This cover closes the rear of a servo motor over its encoder, to IP65, and 60,000 are needed a year. Take the shaft axis and the joint face as origin, z rearward, y up: the cover centres on a 69.96 mm spigot, 4.5 mm high with an O-ring at z 2.25, continues a body 78 mm across its flats with corners recessed to 38.7 mm radius, clears four screw heads 7 mm wide and 4 mm high at (22, 35), (-35, 22), (-22, -35) and (35, -22), and is pulled down by M4 threads 7 mm below the face at the same points with x reversed. It may reach z 45 and must clear a 48 mm encoder with its plug up to z 27.1; on top, 38.2 mm above the axis, it carries a cable cap covering x -12.9 to 11.8 and z 10.3 to 30.7, with M3 screws reaching 4.2 mm deep at (x 8.3, z 17.2) and (x -8.3, z 27.2), under which a 12.5 x 4.1 mm plug must pass.

The cover needs a sealed bore, deep screw holes and a shaped outside in one piece, so I die-cast it in A380 and machine the fits and holes. It is 31 mm long, with a 2.2 mm rear wall and draft of 0.9° outside and 1.7° inside.

The 70 mm bore gives the spigot 0.04 mm of play, and a chamfer leads the O-ring in. Notches open to the corners clear the body screws from below and take the cover's own heads from behind. Those heads sit at z 26.6, so an M4 x 40 screw reaches 6.4 mm into its thread.

The outlet's flat is milled. Two inner bosses let its M3 holes end blind, so water can't follow the screws inside. A 6.5 x 14 mm slot passes the plug. One cost: the 1.8 mm radius on the rear edge takes about 0.5 mm of the landing under the cap's rear wall.

CAD program (FreeCAD, mm):

```python
"""Encoder cover.

z runs rearward from the motor's mounting face, so the joint face lies at z = 107.3 (SHIELD_END); x and y are as in the brief.
"""

import math

import FreeCAD as App
import Part
from FreeCAD import Vector

FRAME = 80
HOUSING_L, SHIELD_L, COVER_L = 100.3, 7, 31
SHIELD_END = HOUSING_L + SHIELD_L
LENGTH = SHIELD_END + COVER_L
SIDE_W, SIDE_R = 53, 3.5  # the four flat sides between the corner recesses
WAIST_D, WAIST_R = 79.6, 1  # floor of the corner recesses
COVER_DRAFT = 0.9
COVER_INSET = 1.05
LEAD_IN = 0.5
SCREW_NEAR, SCREW_FAR = 22, 35
BODY_SCREWS = [(SCREW_NEAR, SCREW_FAR), (-SCREW_FAR, SCREW_NEAR), (-SCREW_NEAR, -SCREW_FAR), (SCREW_FAR, -SCREW_NEAR)]
COVER_SCREWS = [(-x, y) for x, y in BODY_SCREWS]
M4_CLEAR = 4.5
TAP_DRILL = {2: 1.6, 2.5: 2.05, 3: 2.5, 4: 3.3, 6: 5}
DRILL_POINT = 118
SPIGOT_L = 4.5
COVER_SPIGOT_D = 70
COVER_EDGE_R = 1.8
NOTCH_R, BODY_NOTCH_L, COVER_NOTCH_L, NOTCH_DRAFT = 4, 5.7, 4.4, 3
COVER_CORE_D, COVER_CORE_END = 5, 8.5
COVER_WALL, COVER_ROOM_D, COVER_ROOM_DRAFT, COVER_ROOM_R = 2.2, 69.2, 1.7, 2
OUTLET_SCREW_Y = 8.3
ENCODER_CAP, ENCODER_CAP_Z, ENCODER_SEAT = (17, 23.5, 12.4), 129.5, 38.2
ENCODER_CAP_SCREWS = [(5, -OUTLET_SCREW_Y), (-5, OUTLET_SCREW_Y)]
COVER_SLOT, COVER_SLOT_AT, COVER_SLOT_DEPTH = (6.5, 14, 2.6), (2, 2), 9  # the board's plug passes through
OUTLET_THREAD, OUTLET_DRILL = 5, 5.8  # blind, so that no water follows the screws
OUTLET_BOSS, OUTLET_BOSS_Y, OUTLET_BOSS_L = (7, 12, 3), 35.8, 16
SEAT_R = 3


def slope(angle):
    return math.tan(math.radians(angle))


def half_section(points):
    """A face with (radius, z) corners to revolve about z."""
    corners = [Vector(r, 0, z) for r, z in points]
    return Part.Face(Part.makePolygon(corners + corners[:1]))


def drilled(size, thread, depth):
    """Half section of a blind tapped hole that goes down from z = 0."""
    core = TAP_DRILL[size] / 2
    return half_section([(0, 0), (size / 2, 0), (size / 2, -thread), (core, -thread), (core, -depth), (0, -depth - core / slope(DRILL_POINT / 2))])


def tapped_hole(size, thread, depth):
    return drilled(size, thread, depth).revolve(Vector(0, 0, 0), Vector(0, 0, 1), 360)


def closed_wire(segments):
    """A wire of lines (two points) and arcs (three points)."""
    return Part.Wire([(Part.LineSegment(*s) if len(s) == 2 else Part.Arc(*s)).toShape() for s in segments])


def rounded_rectangle(length, width, radius, z=0):
    x, y, r = length / 2, width / 2, radius
    k = r * (1 - math.sqrt(0.5))
    points = [
        [(-x + r, -y), (x - r, -y)],
        [(x - r, -y), (x - k, -y + k), (x, -y + r)],
        [(x, -y + r), (x, y - r)],
        [(x, y - r), (x - k, y - k), (x - r, y)],
        [(x - r, y), (-x + r, y)],
        [(-x + r, y), (-x + k, y - k), (-x, y - r)],
        [(-x, y - r), (-x, -y + r)],
        [(-x, -y + r), (-x + k, -y + k), (-x + r, -y)],
    ]
    return closed_wire([[Vector(px, py, z) for px, py in s] for s in points])


def drafted_block(length, width, radius, height, draft):
    """A rounded block from z = 0 to height that narrows by the draft on every side."""
    inset = abs(height) * slope(draft)
    start = rounded_rectangle(length, width, radius)
    end = rounded_rectangle(length - 2 * inset, width - 2 * inset, radius - inset, height)
    return Part.makeLoft([start, end], True, True)


def body_outline(z, inset, waist_r):
    """The body's section: four flat sides with a recess for the mounting bolt at each corner."""
    flat, side, r = FRAME / 2 - inset, SIDE_W / 2 - inset, SIDE_R - inset
    waist = WAIST_D / 2 - inset
    k = r * (1 - math.sqrt(0.5))

    # fillet between the side and the floor of the recess
    y = side + waist_r
    x = math.sqrt((waist + waist_r) ** 2 - y ** 2)
    centre = Vector(x, y, 0)
    d = Vector(x, side, 0)
    f = centre * (waist / (waist + waist_r))
    inward = (d + f) * 0.5 - centre
    e = centre + inward * (waist_r / inward.Length)

    a = Vector(flat, side - r, 0)
    b = Vector(flat - k, side - k, 0)
    c = Vector(flat - r, side, 0)
    a2, b2, c2, d2, e2, f2 = [Vector(p.y, p.x, 0) for p in (a, b, c, d, e, f)]
    floor = Vector(waist * math.sqrt(0.5), waist * math.sqrt(0.5), 0)
    quarter = [
        (Vector(flat, r - side, 0), a),
        (a, b, c),
        (c, d),
        (d, e, f),
        (f, floor, f2),
        (f2, e2, d2),
        (d2, c2),
        (c2, b2, a2),
    ]
    segments = []
    for turn in (0, 90, 180, 270):
        rotation = App.Rotation(Vector(0, 0, 1), turn)
        segments += [[rotation.multVec(p) + Vector(0, 0, z) for p in s] for s in quarter]
    return closed_wire(segments)


def outlet_plane(z, seat):
    """The face on top of the body that an outlet cap stands on."""
    return App.Placement(Vector(0, seat, z), App.Rotation(Vector(0, 0, 1), Vector(1, 0, 0), Vector(0, 1, 0), "ZXY"))


SHIELD_BACK = SHIELD_END + SPIGOT_L
COVER_SEAT_PROFILE = [(COVER_SPIGOT_D / 2 + LEAD_IN, SHIELD_END), (COVER_SPIGOT_D / 2, SHIELD_END + 2 * LEAD_IN), (COVER_SPIGOT_D / 2, SHIELD_BACK + LEAD_IN)]


def corner_notches(z, height, screws):
    """Room for four screw heads, each open toward its corner of the body."""
    reach = 4 * NOTCH_R
    notch = drafted_block(reach, reach, NOTCH_R, height, -NOTCH_DRAFT)
    shift = reach / 2 - NOTCH_R
    return [notch.translated(Vector(x + math.copysign(shift, x), y + math.copysign(shift, y), z)) for x, y in screws]


def cover_skin():
    inset = COVER_L * slope(COVER_DRAFT)
    skin = Part.makeLoft([
        body_outline(SHIELD_END, COVER_INSET, WAIST_R),
        body_outline(LENGTH, COVER_INSET + inset, WAIST_R + inset),
    ], True, True)
    skin = skin.makeFillet(COVER_EDGE_R, [e for e in skin.Edges if abs(e.CenterOfMass.z - LENGTH) < 0.01])
    return skin.cut(corner_notches(LENGTH - COVER_NOTCH_L, COVER_NOTCH_L, COVER_SCREWS))


def cover_room():
    """What is cored from the open side: the encoder's room round two screw bosses, the notches over the body screws, and the thick corners behind them."""
    depth = COVER_L - COVER_WALL
    room = Part.makeCone(COVER_ROOM_D / 2, COVER_ROOM_D / 2 - depth * slope(COVER_ROOM_DRAFT), depth, Vector(0, 0, SHIELD_END))
    room = room.makeFillet(COVER_ROOM_R, [e for e in room.Edges if abs(e.CenterOfMass.z - SHIELD_END - depth) < 0.01])
    boss = drafted_block(*OUTLET_BOSS, -OUTLET_BOSS_L, COVER_ROOM_DRAFT)
    room = room.cut([boss.translated(Vector(y, OUTLET_BOSS_Y, SHIELD_END + depth)) for x, y in ENCODER_CAP_SCREWS])
    notches = corner_notches(SHIELD_END + BODY_NOTCH_L, -BODY_NOTCH_L, BODY_SCREWS)
    core_l = COVER_L - BODY_NOTCH_L - COVER_CORE_END
    core_r = COVER_CORE_D / 2
    cores = [Part.makeCone(core_r, core_r - core_l * slope(COVER_ROOM_DRAFT), core_l, Vector(x, y, SHIELD_END + BODY_NOTCH_L)) for x, y in BODY_SCREWS]
    return room.multiFuse(notches + cores).removeSplitter()


ENCODER_SEAT_SIZE = (ENCODER_CAP[0] + 8, ENCODER_CAP[1] + 4, SEAT_R)

cover = cover_skin().cut(cover_room())
spigot_seat = half_section([(0, SHIELD_END), *COVER_SEAT_PROFILE, (0, SHIELD_BACK + LEAD_IN)])
cover = cover.cut(spigot_seat.revolve(Vector(0, 0, 0), Vector(0, 0, 1), 360))
cover = cover.cut([Part.makeCylinder(M4_CLEAR / 2, COVER_L, Vector(x, y, SHIELD_END)) for x, y in COVER_SCREWS])

seat = outlet_plane(ENCODER_CAP_Z, ENCODER_SEAT).toMatrix()
seat_cut = Part.Face(rounded_rectangle(*ENCODER_SEAT_SIZE)).extrude(Vector(0, 0, 1))
cover = cover.cut(seat_cut.transformed(seat))
slot = Part.Face(rounded_rectangle(*COVER_SLOT)).extrude(Vector(0, 0, -COVER_SLOT_DEPTH))
cover = cover.cut(slot.translated(Vector(*COVER_SLOT_AT, 0)).transformed(seat))
for x, y in ENCODER_CAP_SCREWS:
    hole = tapped_hole(3, OUTLET_THREAD, OUTLET_DRILL).translated(Vector(x, y, 0))
    cover = cover.cut(hole.transformed(seat))

result = cover.removeSplitter()
Part.show(result)
```
